A small barrel carries chips from a row of hot tracks to a chute. It slides along a shaft and is turned by the same shaft. Design the part that joins barrel and shaft.

- Shaft: hexagon bar, 12.7 mm across flats, within 0.12 mm.
- Barrel: aluminium, 34 mm wide, with a 20.00 mm bore.
- A yoke straddles the barrel and pushes it along. It is 48 mm wide outside. Each cheek holds a plain polymer bush, 20.12 mm bore and 6 mm long, in which the barrel must turn through 135°.
- Travel is 100 mm each way at up to 0.8 m/s; peak torque is 0.4 N m.
- Everything runs at 125 °C, with no oil or grease near the chips.
- Up to 2.5° of play each way is allowed, because the motor drives to a stop at both ends of the swing.

Volume: 60 a year, one per machine.

One sleeve can do three jobs: slide on the hexagon, hold the barrel and serve as the yoke's journals. Dry sliding on steel at 125 °C calls for phosphor bronze.

It is 48 mm long, the yoke's full width. The barrel takes the middle 34 mm, so 7 mm stands out at each end and covers the 6 mm bushes.

The outside is turned to 20.05 mm in one pass. In the barrel's 20.00 mm bore that is a press fit of 0.05 mm; in the 20.12 mm bushes it leaves 0.07 mm to run. One end has a 0.6 mm chamfer to start the pressing.

The hexagon is broached through at 12.85 mm across flats. That is wider than the shaft by more than its 0.12 mm tolerance. The play is about 0.075 / 3.67 = 0.02 rad, or 1.2° each way, and 2.2° with a bar 0.12 mm under size, inside the 2.5° allowed.

At the hexagon's corners the wall is still 10.0 − 7.4 = 2.6 mm, ample for 0.4 N m.

CAD program (FreeCAD, mm):

```python
"""Spline sleeve. Pressed through the barrel; its ends are the journals of the yoke."""

import math

import FreeCAD as App
import Part
from FreeCAD import Vector


def hexagon(across, z0, z1):
    r = across / math.sqrt(3)
    corners = [Vector(r * math.cos(i * math.pi / 3), r * math.sin(i * math.pi / 3), z0) for i in range(6)]
    face = Part.Face(Part.makePolygon(corners + corners[:1]))
    return face.extrude(Vector(0, 0, z1 - z0))


YOKE_HALF = 24
SPLINE_BORE = 12.85
SLEEVE_D = 20
CHAMFER = 0.6

radius = (SLEEVE_D + 0.05) / 2
body = Part.makeCylinder(radius, 2 * YOKE_HALF - CHAMFER, Vector(0, 0, -YOKE_HALF))
tip = Part.makeCone(radius, radius - CHAMFER, CHAMFER, Vector(0, 0, YOKE_HALF - CHAMFER))
sleeve = body.fuse(tip).removeSplitter()
sleeve = sleeve.cut(hexagon(SPLINE_BORE, -YOKE_HALF, YOKE_HALF))

result = sleeve
Part.show(result)
```
